A water joint sits above a notch in a steel shelf, and a power choke hangs under the shelf right beside it. If the joint leaks, the water must fall past the choke without wetting it. Datum: the shelf's underside is z = 0, the notch's centre line x = 0, its inner edge y = 0, with +y outward.
- Notch: 36 mm wide, open towards +y. A soft 8 mm pipe drops through it at y 46 and must stay free to fit.
- Steel pipe: 6 mm, crosses under the notch along x at y 28, its centre 13.6 mm below the shelf.
- Choke: from y −5.5 inward, x −21 to 45, hanging 56.5 mm down. It carries 280 V.
- Fixing points: two M4 studs at x ±32, y 10, reaching 6 mm below the shelf.
- Water: up to 2 l/min from a failed joint.
- It is fitted from below, after the choke.
- 1,000 a year.

Water runs along the underside of an edge before it drops, so the chute must stand back from the notch all round. Its back wall is 3 mm behind the notch's inner edge and its sides are 5 mm outside the notch's flanks, which makes it 46 mm wide inside.

That leaves 1.5 mm between the back wall and the choke. So the wall is a single flat sheet, 1 mm thick, with no fold or screw on that side. It hangs 72 mm down, 15.5 mm below the choke, so that drops leave its lower edge clear of the windings.

The sides reach out to y 20 and stop there, 5 mm short of the steel pipe. The front stays open, and the soft pipe can be fitted and moved freely.

I laser-cut it from 304, which needs no paint where it gets wet, and fold it: first a foot turned outward at the top of each side, with a 4.5 mm hole for the stud, then the two sides, between which the die would no longer fit. The top edge is bedded in silicone, which also closes the small gaps at the bends.

The part in build123d (millimetres):

```python
"""Drip chute. Walls the link choke off from the notch, and lets a leak go below it. Its top edge is bedded in silicone on the shelf's underside.

Here z = 0 is the shelf's underside, with z upward; the notch's centre line is at x = 88 and its inner edge at y = -80, and outward is -y.
"""

from math import cos, radians, sin
from build123d import *

SHEET = 1.5  # only the default in fold(); this part's sheet and bend radius are GUARD_T
HEAD_X = 300
HEAD_T = 34
CASE_L = 72
CASE_X = HEAD_X + HEAD_T
MOTOR_X = CASE_X + CASE_L
MOTOR_PORTS = (34, 62)
SHELF_X = 352
PLATE_Y = -80
PLATE_OUT_X = MOTOR_X + MOTOR_PORTS[0]
GUARD_FOOT = 14
GUARD_T = 1
CHUTE_W, CHUTE_Y, CHUTE_H = 46, (-100, PLATE_Y + 3), 72  # inside sizes: it stands back from the notch all round
CHUTE_STUDS = [(PLATE_OUT_X + s * 32, -90) for s in (-1, 1)]
CLEAR = {3: 3.4, 4: 4.5, 5: 5.5, 6: 6.6, 8: 9, 10: 11}
NY = (0, -1, 0)
PZ = (0, 0, 1)
NZ = (0, 0, -1)
STAND = (Align.CENTER, Align.CENTER, Align.MIN)
CUT = Mode.SUBTRACT


def block(xs, ys, zs, mode=Mode.ADD):
    with Locations((min(xs), min(ys), min(zs))):
        Box(*(abs(b - a) for a, b in (xs, ys, zs)), align=Align.MIN, mode=mode)


def drill(places, along, d, depth, point=False, mode=CUT):
    with Locations(*[Plane(p, z_dir=along) for p in places]):
        Cylinder(d / 2, depth, align=STAND, mode=mode)
        if point:
            with Locations((0, 0, depth)):
                Cone(d / 2, 0, 0.3 * d, align=STAND, mode=mode)


def fold(start, end, out, up, leg, angle=90, t=SHEET):
    """A bend of inside radius t and its flat leg. start to end is where it begins, on the sheet's inner face."""
    plane = Plane(start, x_dir=out, z_dir=Vector(out).cross(Vector(up)))
    way = Vector(cos(radians(angle)), sin(radians(angle))) * leg
    inner, outer = ([Vector(r * sin(radians(a)), t - r * cos(radians(a))) for a in (0, angle / 2, angle)] for r in (t, 2 * t))
    with BuildSketch(plane) as section:
        with BuildLine():
            ThreePointArc(*inner)
            ThreePointArc(*outer)
            Line(inner[0], outer[0])
            Polyline(inner[2], *([inner[2] + way, outer[2] + way] if leg else []), outer[2])
        make_face()
    run = Vector(end) - Vector(start)
    extrude(section.sketch, run.length, dir=run.normalized())


def on_shelf(places, z=0):
    return [(x - SHELF_X, y, z) for x, y in places]


half, middle, (front, back), top = CHUTE_W / 2 - GUARD_T, PLATE_OUT_X - SHELF_X, CHUTE_Y, -2 * GUARD_T
with BuildPart() as part:
    block((middle - half, middle + half), (back, back + GUARD_T), (-CHUTE_H, 0))
    for s in (-1, 1):
        fold(*[(middle + s * half, back, z) for z in (-CHUTE_H, top)], (s, 0, 0), NY, back - front - GUARD_T, t=GUARD_T)
        fold(*[(middle + s * (half + 2 * GUARD_T), y, top) for y in (front, back - 3 * GUARD_T)], PZ, (s, 0, 0), GUARD_FOOT, t=GUARD_T)
    drill(on_shelf(CHUTE_STUDS), NZ, CLEAR[4], GUARD_T)

result = part.part
```
